In a telescopic column the first moving tube slides up into a fixed one, and something must stop it at the top. That is this part's job.

Measure down from the lower end of the fixed tube, which is 60 outside and 56.7 inside, with its edges broken by 0.4. The moving tube is 55.7 outside, thin-walled aluminium with the same broken edges, and smaller tubes run inside it, so it can't be pierced. At the top of its travel it may stand out below the fixed tube by up to 10 mm. Nothing may stick out past the 60 mm column.

If the winch pulls on after the column is closed, the stop may take 400 N upward. It meets the fixed tube on every lift, for years, in a dry room. Black, like the column. 240 a year.

A ring bonded round the end of the moving tube stops it without a hole. The bore is 55.8, which leaves 0.1 for glue, and the outside is 60, flush with the fixed tube.

Seven millimetres of height is enough. The film is about π x 55.7 x 6.3 = 1,100 mm², so 400 N shears it at 0.36 MPa. That leaves plenty for poor wetting and for shock. The top face lands on the fixed tube's end between 57.5 and 59.2, about 156 mm², at 2.6 MPa, so the edge does not bruise.

The lower outer corner has a 1 mm chamfer, because it is exposed even when the column is closed. The upper outer corner lies bare whenever the column is run out, and left sharp it could cut a hand, so it is broken by 0.3. The top face still reaches out to 59.4, past the 59.2 where it lands. The bore has 0.3 at the top.

It is turned from tube in 6063-T6, the same alloy as the column, so glue joint and tube grow alike with heat and the black anodising matches.

The part in CadQuery (millimetres):

```python
"""Stop collar 56.

z runs up from its lower face, which is level with the end of the moving tube; the fixed tube's lower end meets it at z = 7.
"""

import cadquery as cq

COLUMN_D = 60
TUBE_STEP = 4
COLLAR_H = 7
TUBE_SKIM = 0.3  # on the diameter: ground off the outside of each moving tube


def tube_d(k):
    """Tube 0 is the fixed one; each next tube slides in the one before."""
    return COLUMN_D - TUBE_STEP * k


def tube_outside(k):
    return tube_d(k) - TUBE_SKIM * (k > 0)


def collar(k):
    """Bonded round the lower end of tube k; going up, it meets the end of the tube round it."""
    bore = tube_outside(k) + 0.1
    return (
        cq.Workplane("XY")
        .circle(tube_d(k - 1) / 2)
        .circle(bore / 2)
        .extrude(COLLAR_H)
        .faces(">Z")
        .edges()
        .chamfer(0.3)
        .faces("<Z")
        .edges(cq.selectors.RadiusNthSelector(-1))
        .chamfer(1)
    )


k = 1
result = collar(k)
```
